A nozzle's sliding sleeve is moved by an actuator that lies beside it, and this part links the two. The sleeve's rear face is 102 mm in diameter and has four M5 threads on a 90 mm circle, at 45 degrees to the line toward the actuator. A barrel of 75.2 mm passes through its middle and must not be touched as the sleeve travels 25 mm. The actuator's rod runs parallel to it, 80 mm off the axis, and ends in a 12 mm shoulder with an M8 thread. It pushes and pulls with 750 N, at most 1000 N. Everything is sprayed with water. The yearly need is 60.

The link is a short cantilever from the sleeve's face to the rod. A flat ring with a tongue is enough: 5052 aluminium, 6 mm thick, laser cut, drilled and anodised.

The ring's inside is 80 mm, which clears the barrel by 2.4 mm all round. Outside it measures 124 mm, so 22 mm of metal surrounds the screw circle. The tongue is 28 mm wide and has a 9 mm hole; the rod's shoulder bears on one side and a nut on the other.

Pulling is the harder case, since only the screws hold. The weakest line runs through the two screw holes nearest the rod, 48 mm from it, with 47 mm of metal left. At 1000 N that gives 171 MPa, and at the rated 750 N 128 MPa, against a yield of about 193. The peak leaves little spare, so a stronger actuator would need a thicker plate.

CAD program (FreeCAD, mm):

```python
"""Sleeve lug."""

import math
import FreeCAD as App
import Part
from FreeCAD import Vector

CLEARANCE = {3: 3.4, 4: 4.5, 5: 5.5, 6: 6.6, 8: 9, 10: 11, 12: 13.5, 16: 18}  # ISO 273 medium
SLEEVE_CIRCLE = 90
ACTUATOR_Z = -80


def polar(d, angle):
    return d / 2 * math.cos(math.radians(angle)), d / 2 * math.sin(math.radians(angle))


def bore(places, d, depth):
    return [Part.makeCylinder(d / 2, depth, Vector(x, y, -depth)) for x, y in places]


LUG_T, LUG_SCREWS = 6, [polar(SLEEVE_CIRCLE, a) for a in (45, 135, 225, 315)]

# Ring outline running into the round-ended lug
r, w, end = 62, 28 / 2, -ACTUATOR_Z
y = math.sqrt(r**2 - w**2)
outline = Part.Wire([
    Part.Arc(Vector(-w, y, 0), Vector(0, -r, 0), Vector(w, y, 0)).toShape(),
    Part.LineSegment(Vector(w, y, 0), Vector(w, end, 0)).toShape(),
    Part.Arc(Vector(w, end, 0), Vector(0, end + w, 0), Vector(-w, end, 0)).toShape(),
    Part.LineSegment(Vector(-w, end, 0), Vector(-w, y, 0)).toShape(),
])
part = Part.Face(outline).extrude(Vector(0, 0, -LUG_T))

holes = bore([(0, 0)], 2 * 40, LUG_T)
holes += bore(LUG_SCREWS, CLEARANCE[5], LUG_T)
holes += bore([(0, -ACTUATOR_Z)], CLEARANCE[8], LUG_T)

result = part.cut(holes)
Part.show(result)
```
